A 170 kg rail vehicle stands on four corner columns; this one, seen from above with the long wall at the top, has the end wall on its left, and from its inner corner x runs left, y runs up the page, and heights count from the rails. The face y = 0 takes a wall plate (M6 at x 10, heights 270 and 480) and a guide (M5 at x 10, heights 52 and 215); a face at x 26.5 takes end plates that reach to y 16.1 (at y 7.6, M6 at 285 and 465, M5 at 530 and 770); a face at y 30.6 takes covers (M4 at x 7, heights 325, 716, 757, 797); and the top frame sits at height 810 (M8 at x 10, y 8.6). A tyre turns from x 46.4 outward, lips 10 mm high pass below, a crane may hang 834 N on the column, and 1,200 are needed a year, plus 1,200 mirrored.

The column has three mounting faces along its whole height, so I extrude it in 6063-T6, saw it to 788 mm and tap it in a jig. Turned end for end, the same bar gives the mirrored column, so one die serves all 2,400.

The section is 33 × 30.6 mm, which stays 13 mm clear of the tyre. A rebate, 6.5 deep and 16.6 wide, makes the face for the end plates and leaves them 0.5 mm of room at their edge.

Strength doesn't set the size: 834 N on about 780 mm² is 1 MPa. The threads do. The M6 holes from the inside face are drilled 12.5 deep, so the hollow, 11 × 11.6 mm, starts 15 mm in. It also stays 3 mm away from the M4 threads. The lower end stops 22 mm above the rails, which clears the lips by 12. Anodising protects it.

The part in CadQuery (millimetres):

```python
"""Left post, about its inner corner, with z = 0 on the rails. Here x runs right, so the column and its holes lie at negative x."""

import cadquery as cq

PLATE_8 = 7.94
PITCH = {4: 0.7, 5: 0.8, 6: 1, 8: 1.25}
TAP_DRILL = {4: 3.3, 5: 4.2, 6: 5, 8: 6.8}
LONG_INSIDE, SHORT_INSIDE = 230, 330
TIE_IN = 1.5
TIE_OUT = TIE_IN + PLATE_8
POST_OUT = 40
SKIRT = 22
POST_TOP = 810
POST_X0, POST_X1, POST_REBATE = 305, 338, 256
POST_Y0, POST_Y1, END_X = LONG_INSIDE + TIE_OUT, LONG_INSIDE + POST_OUT, SHORT_INSIDE + TIE_IN
POST_BOLT = (315, 248)
LONG_TIE_SCREWS = (270, 480)
SHORT_TIE_SCREWS = (285, 465)
END_SCREWS = (530, 770)
TOTE_GUIDE_LENGTH = 223
TOTE_GUIDE_SCREW = 81.5
TOTE_GUIDE_Z = SKIRT + TOTE_GUIDE_LENGTH / 2
GUIDE_SCREWS = (TOTE_GUIDE_Z - TOTE_GUIDE_SCREW, TOTE_GUIDE_Z + TOTE_GUIDE_SCREW)
PANEL_GUIDES_Z = (325, 716)
BAND_SCREW_X = 312
BAND_SCREWS = (757, 797)


def drilled(body, face, points, d, depth):
    return body.cut(face.pushPoints(points).circle(d / 2).extrude(-depth))


def tapped_blind(body, face, points, size, depth):
    body = drilled(body, face, points, size, depth)
    return drilled(body, face, points, TAP_DRILL[size], depth + 3 * PITCH[size])


wide, deep, rebate_x, rebate_y = POST_X1 - POST_X0, POST_Y1 - POST_Y0, END_X - POST_X0, POST_REBATE - POST_Y0
bolt_x, bolt_y = POST_BOLT[0] - POST_X0, POST_BOLT[1] - POST_Y0
end_y = POST_BOLT[1] - 1 - POST_Y0
band_x = BAND_SCREW_X - POST_X0

post = (
    cq.Workplane("XY", origin=(0, 0, SKIRT))
    .polyline([(0, 0), (0, deep), (-wide, deep), (-wide, rebate_y), (-rebate_x, rebate_y), (-rebate_x, 0)])
    .close()
    .extrude(POST_TOP - SKIRT)
    .edges("|Z and >Y")
    .fillet(2)
)
slot = cq.Sketch().rect(23 - 12, deep - 4 - 15).vertices().fillet(3)
post = post.cut(
    cq.Workplane("XY", origin=(-(12 + 23) / 2, (15 + deep - 4) / 2, SKIRT))
    .placeSketch(slot)
    .extrude(POST_TOP - SKIRT)
)

top = cq.Workplane("XY", origin=(0, 0, POST_TOP))
inner = cq.Workplane("XZ")
end = cq.Workplane("ZY", origin=(-rebate_x, 0, 0))
outer = cq.Workplane("ZX", origin=(0, deep, 0))

post = tapped_blind(post, top, [(-bolt_x, bolt_y)], 8, 16)
post = tapped_blind(post, inner, [(-bolt_x, z) for z in LONG_TIE_SCREWS], 6, 9.5)
post = tapped_blind(post, inner, [(-bolt_x, z) for z in GUIDE_SCREWS], 5, 9.5)
post = tapped_blind(post, end, [(z, end_y) for z in SHORT_TIE_SCREWS], 6, 11)
post = tapped_blind(post, end, [(z, end_y) for z in END_SCREWS], 5, 11)
post = tapped_blind(post, outer, [(z, -band_x) for z in (*PANEL_GUIDES_Z, *BAND_SCREWS)], 4, 9)

result = post
```
